A landing leg is screwed under the lower of two thin decks, and alone that deck would bend when the leg is pushed outward. Please design the piece that stands between the decks above each leg and brings in the upper one.

The decks' inner faces are 45 mm apart. Two M4 screws run from the top of the upper deck, through your piece and the lower deck, into the leg. They are 20 mm apart, in the direction in which the leg tips; take the point midway between them as datum.

In the worst landing the leg's moment is 41 N m, to be taken as a push on one screw line and a pull on the other. Neighbours leave 34 mm along the line of the screws and 14 mm across it. The place is dry, and every gram counts. An aircraft has four legs: 1,200 pieces a year.

41 N m over 20 mm is a push and pull of 2,050 N. The screw takes the pull. This piece takes the push and the clamping force of its screws, and keeps the decks apart.

A sawn block of 6061-T6 flat bar, 28 x 8 mm and 45 mm high, does that with square ends and no milling of its form. Two 4.5 mm holes run the full height for the M4 screws, with 1.75 mm of wall at their thinnest.

The middle carries little, so three 11 mm holes go through the thickness, 14 mm apart. They leave a column round each screw and 3 mm webs between the columns. Beside a window one column has about 52 mm², so the push gives 2,050 / 52 = 39 MPa. An M4 screw tightened to 2 N m clamps its column with about 2,500 N more, which makes (2,050 + 2,500) / 52 = 88 MPa, about a third of yield.

All holes are drilled in one jig, which keeps the long ones square to the ends.

The part in CadQuery (millimetres):

```python
"""Leg brace."""

import cadquery as cq

CLEAR = {2: 2.4, 3: 3.4, 4: 4.5}
DECK_GAP = 45
LEG_BRACE, BRACE_WINDOWS, BRACE_WINDOW_D = (28, 8), (8.5, 22.5, 36.5), 11
LEG_SCREWS = [(x, y) for x in (-10, 10) for y in (-14, 14)]

BRACE_SCREWS = sorted({(x, 0) for x, _ in LEG_SCREWS})

brace = (
    cq.Workplane("XY")
    .box(*LEG_BRACE, DECK_GAP, centered=(True, True, False))
    .faces(">Z")
    .workplane(origin=(0, 0, 0))
    .pushPoints(BRACE_SCREWS)
    .hole(CLEAR[4])
    .faces("<Y")
    .workplane(origin=(0, 0, 0))
    .pushPoints([(0, z) for z in BRACE_WINDOWS])
    .hole(BRACE_WINDOW_D)
)

result = brace
```
